Bacterial seed is dosed into sample bottles through this spout, which also tells the controller when the bottle is full: the rising water must connect it electrically to a second, live spout. It stands upright in a 3.1 mm hole through a holder 22 mm thick, where an M3 set screw grips it 12 mm above the holder's underside, our datum. While a bottle is filled, the top of its ground neck is 43.8 mm below the datum, and filling should stop about 1 mm below that. Above the holder it needs a bare length for a spring contact 5 mm long, 45 mm up, and must end at least 100 mm up, where a soft hose 3 mm in outside diameter is joined by a sleeve. It is rinsed after each sample, sometimes with dilute acid. The order is for 120 a year.

Since it is an electrode as well as a spout, it has to be bare metal. 316 stainless stands the rinses and dilute acid, and drawn tube only needs cutting to length and deburring.

The outside is 3 mm, which slides into the holder's hole and matches the hose, so one sleeve joins the two. With a 0.5 mm wall the bore is 2 mm. The whole tip then holds π × 1² × 168 = 0.5 mL, so little seed is left standing in it.

The lower end is 45 mm below the holder's underside, 1.2 mm under the top of the neck, where the water must stop. The upper end is 123 mm above, which leaves room for the contact at 45 mm and for the sleeve. Total length is 168 mm.

CAD program (CadQuery, mm):

```python
"""Seed tip, upright. Its lower end is z = 0, so the holder's underside is at z = 45."""

import cadquery as cq

SEED_TIP_D = 3
SEED_TIP_Z = (-45, 123)
TIP_WALL = 0.5

bore = SEED_TIP_D - 2 * TIP_WALL
outside = SEED_TIP_D
length = SEED_TIP_Z[1] - SEED_TIP_Z[0]

result = cq.Workplane("XY").circle(outside / 2).circle(bore / 2).extrude(length)
```
